One of two arms that carry a binocular's eyepieces and swing about a common hinge to suit the user's eyes. Datum: the hinge's axis; z runs toward the eyes.

- Hinge tube: 31.96 mm across; a fixed collar on it starts at z = 28.
- Rhomb prism: 23 × 23 mm section, round-ended, 61 mm long over all, carrying the light from the hinge to an eyepiece axis 38 mm away. It lies at z = 2.6 to 25.6 and goes in from below, where a 1 mm cover closes the arm.
- On the eyepiece axis: a glass rod 24 mm across at z = 31 to 54, then an eyepiece sleeve with a 31.94 × 7 mm spigot and its shoulder at z = 64.
- The other arm's barrel, 38 mm across, swings at the same radius and comes within 39 mm, centre to centre.

Swing ±25°, by hand. 80 yearly.

The optics have to stay aligned, so hinge bore, prism pocket and barrel are milled in one block of 6061, then painted outside.

The hinge bore is 32.02 mm, 0.06 over the tube, in a lug from z = 2.6 to 28. The pocket is 23.1 mm wide and open below, so the prism lies against flat walls with room for a film of bond. A roof of 2.35 mm stays above it.

The barrel is 38 mm across, from 1.6 to 64. A 24.1 mm bore takes the glass rod, and a 32 mm seat, 7.5 deep, the sleeve; 3 mm of wall remains there.

The other barrel decides the outline. The lug is drawn in on both sides by arcs of 20 mm radius, which leave that barrel about 0.5 mm of air at the closest. At the waist that leaves about 2.2 mm beside the pocket, the thinnest wall.

CAD program (CadQuery, mm):

```python
"""Left eye arm."""

import math
import cadquery as cq

LEAD_IN = 0.4
GLUE_GAP = 0.1
EYE_R = 38
LUG_R, LUG_WIDTH, BARREL_R, BARREL_TOP, WAIST_R, FRICTION_GAP = 18.5, 25.4, 19, 64, 20, 1.6
HINGE_D = 32
HINGE_COLLAR = 2
ARM_COVER = 1
RHOMB = 23
COMPENSATOR_D = 24
LUG_Z = [FRICTION_GAP + ARM_COVER + k * (LUG_WIDTH + HINGE_COLLAR + ARM_COVER) for k in (0, 1)]
EYEPIECE_D = 30


def bore(d, depth, place, lead=LEAD_IN):
    """A flat-bottomed seat that goes down z from its place, with a lead-in."""
    return (
        cq.Workplane("XZ", origin=place)
        .polyline([(0, 0), (d / 2 + lead, 0), (d / 2, -lead), (d / 2, -depth), (0, -depth)])
        .close()
        .revolve(360, (0, 0, 0), (0, 1, 0))
    )


def lug_outline(low):
    """Round the hinge and out to the barrel's axis, with a waist that the other arm's barrel swings into."""
    along = (EYE_R ** 2 + (LUG_R + WAIST_R) ** 2 - (BARREL_R + WAIST_R) ** 2) / (2 * EYE_R)
    aside = math.sqrt((LUG_R + WAIST_R) ** 2 - along ** 2)
    at_lug = LUG_R / (LUG_R + WAIST_R)
    at_barrel = BARREL_R / (BARREL_R + WAIST_R)
    lug_x, lug_y = along * at_lug, aside * at_lug
    barrel_x, barrel_y = EYE_R + (along - EYE_R) * at_barrel, aside * at_barrel
    return (
        cq.Workplane("XY", origin=(0, 0, low))
        .moveTo(lug_x, -lug_y)
        .threePointArc((along, WAIST_R - aside), (barrel_x, -barrel_y))
        .lineTo(EYE_R, 0)
        .lineTo(barrel_x, barrel_y)
        .threePointArc((along, aside - WAIST_R), (lug_x, lug_y))
        .threePointArc((-LUG_R, 0), (lug_x, -lug_y))
        .close()
    )


def eye_arm(low):
    """A barrel on a lug that lies from low upward; a rhomb prism in its pocket takes the light from the hinge to the barrel."""
    barrel = (
        cq.Workplane("XY", origin=(EYE_R, 0, FRICTION_GAP))
        .circle(BARREL_R)
        .extrude(BARREL_TOP - FRICTION_GAP)
    )
    width = RHOMB + GLUE_GAP
    rhomb_pocket = (
        cq.Workplane("XY", origin=(EYE_R / 2, 0, FRICTION_GAP))
        .slot2D(EYE_R + width, width)
        .extrude(low + RHOMB + GLUE_GAP / 2 - FRICTION_GAP)
    )
    compensator_hole = (
        cq.Workplane("XY", origin=(EYE_R, 0, low + RHOMB - 1))
        .circle((COMPENSATOR_D + GLUE_GAP) / 2)
        .extrude(BARREL_TOP - (low + RHOMB - 1))
    )
    return (
        lug_outline(low)
        .extrude(LUG_WIDTH)
        .union(barrel)
        .cut(bore(HINGE_D + 0.02, LUG_WIDTH, (0, 0, low + LUG_WIDTH)))
        .cut(bore(EYEPIECE_D + 2, 7.5, (EYE_R, 0, BARREL_TOP)))
        .cut(rhomb_pocket)
        .cut(compensator_hole)
    )


result = eye_arm(LUG_Z[0])
```
